A robotic mower keeps its electronics in a tub with a screwed-on lid. This part seals the joint between them.

- The tub's groove is 4 mm wide at its mouth, 3.9 at its floor and 3.4 deep.
- The groove's centre line runs 1.5 mm outside an outline with corners (x, ±y, radius) at (−370, 63, 14), (−341, 97, 20), (−269, 112, 60) and (108, 112, 18), in mm from the middle of the wheel axle.
- A tongue on the lid, 2 mm wide, enters the groove by 1.1 mm along the same centre line. The lid and tub then meet face to face.
- It must keep out hose water (IP45) through seasons of sun and frost, and survive the lid being taken off for service.
- 20,000 a year.

With the lid down, 3.4 − 1.1 = 2.3 mm is left between groove floor and tongue. A round section of 3 mm is squeezed there by 0.7 mm, or 23 %. That is enough to seal and still lets about 1.3 m of joint close under ordinary screws. The section fills about 63 % of the closed groove, so the rubber has room to spread and doesn't hold the lid up.

I mould it as one closed ring to the shape of the groove. Cut cord would need a glued joint, which is the first place to leak, and would have to be coaxed round the corners. Silicone keeps its spring through heat and frost. The mould parts at the middle of the section, so the flash lies at the sides and the top and bottom sealing lines stay clean.

CAD program (build123d, mm):

```python
"""Lid gasket."""

import math
from build123d import *

CHASSIS = [(-370, 63, 14), (-341, 97, 20), (-269, 112, 60), (108, 112, 18)]
GROOVE_OUT = 1.5
CORD = 3


def mirrored(half):
    """The whole outline from its right half, anticlockwise."""
    return [(x, -y, r) for x, y, r in half] + half[::-1]


def outline(corners, inset=0, z=0):
    """A closed wire through anticlockwise corners (x, y, radius), drawn in by inset."""
    corners, ends, edges = [(*corner, 0)[:3] for corner in corners], [], []
    for before, (x, y, r), after in zip(corners[-1:] + corners, corners, corners[1:] + corners[:1]):
        a, b = Vector(x - before[0], y - before[1]).normalized(), Vector(after[0] - x, after[1] - y).normalized()
        turn, inward = math.atan2(a.cross(b).Z, a.dot(b)), Vector(-(a + b).Y, (a + b).X).normalized()
        at, sign = Vector(x, y, z) + inward * (inset / math.cos(turn / 2)), math.copysign(1, turn)
        r = r and max(r - sign * inset, 0.3)
        run = r * abs(math.tan(turn / 2))
        ends.append((at - a * run, at + inward * (sign * r * (1 / math.cos(turn / 2) - 1)), at + b * run, r))
    for (start, middle, end, r), following in zip(ends, ends[1:] + ends[:1]):
        if r:
            edges.append(Edge.make_three_point_arc(start, middle, end))
        edges.append(Edge.make_line(end, following[0]))
    return Wire(edges)


path = outline(mirrored(CHASSIS), -GROOVE_OUT)
with BuildPart() as gasket:
    with BuildSketch(Plane(path @ 0, z_dir=path % 0)):
        Circle(CORD / 2)
    sweep(path=path)

result = gasket.part
```
